Inside the thin steel cup of a robot joint's gear, eight M4 screws arrive from outside and need something to pull against. No tool reaches in there. The same part must keep the gear's grease out of the motor shaft's open end.

- Datum: the inner face of the cup's boss, 40 mm across; distances run into the cup.
- Screws: on a 30 mm circle, reaching 5.5 mm in. Each must clamp with at least 3.1 kN.
- A 3 mm dowel stands 3 mm in, midway between two screws.
- A hub's pilot, 21.99 mm across, stands 3 mm in, on the axis.
- The motor shaft's nose, 23 mm across, ends 7 mm from the datum and turns at up to 4,800 rpm.
- Seal to be held: 23 x 36 x 4 mm, with its lip on the nose.
- Room: 61 mm across, and 17 mm deep to the next turning part.
- 120 a year.

One ring with eight threads replaces eight loose nuts that nobody could hold. It is turned from C45 bar, then drilled and tapped. Steel suits threads that are short and highly loaded: the screws use 5.5 mm, about 1.4 times their diameter.

The ring is 40 mm across, like the boss it presses on, and 6 mm thick. Its bore of 22.03 mm slides onto the hub's pilot, which centres it. Retaining compound fills the play of 0.04 mm: it holds the ring until the screws bite, and seals the pilot against grease. A hole of 3.1 mm takes the dowel, so the threads line up with the screws.

The floor ends at 6 mm, 1 mm short of the turning nose. From there a skirt with a wall of 2 mm runs on to 10 mm and holds the seal in a 36 mm bore. The lip lands near 9 mm, about 2 mm onto the nose. The whole part stays 7 mm clear of what turns behind it.

The model, in OpenSCAD:

```openscad
// Cup nut 25. Z = 0 is the joint's seam: the brief's datum lies at z = -2.5, and into the cup is -Z.

$fn = 96;
eps = 0.2;

SEAL_WIDTH = 4;
CUP_BOSS = 4;
CUP_NUT = 6;
CUP_DOWEL = 3;
SLIP = 0.03;

screws = 8;
screw = 4;
boss_pcd = 30;
roller_width = 13;
roller_top = 18;
tube = 20;
nose_seal = 36;

pilot = tube + 2;
roller_foot = roller_top - roller_width;
cup = roller_foot - 3.5;
nut_floor = cup - CUP_BOSS - CUP_NUT;

bore = (pilot + SLIP) / 2;
seal = nose_seal / 2;
skirt = seal + 2;
top = cup - CUP_BOSS;
low = nut_floor - SEAL_WIDTH;
edge = 0.3;
seal_edge = 0.4;

// Its skirt holds the seal that runs on the motor shaft's nose, and keeps the gear's grease out of the shaft's bore.
module cup_nut_profile() {
    polygon([
        [bore, nut_floor + edge], [bore + edge, nut_floor],
        [seal, nut_floor],
        [seal, low + seal_edge], [seal + seal_edge, low],
        [skirt - edge, low], [skirt, low + edge],
        [skirt, top - edge], [skirt - edge, top],
        [bore + edge, top], [bore, top - edge]
    ]);
}

module hole(d, angle) {
    rotate([0, 0, angle])
        translate([boss_pcd / 2, 0, nut_floor - eps])
            cylinder(d = d, h = CUP_NUT + 2 * eps);
}

// For the cup's screws, and for the dowel that lines up nut, cup, spacer, shims and sensor with the hub.
module cup_holes() {
    for (k = [0 : screws - 1])
        hole(screw, 360 * k / screws);
    hole(CUP_DOWEL + 0.1, 180 / screws);
}

difference() {
    rotate_extrude() cup_nut_profile();
    cup_holes();
}
```
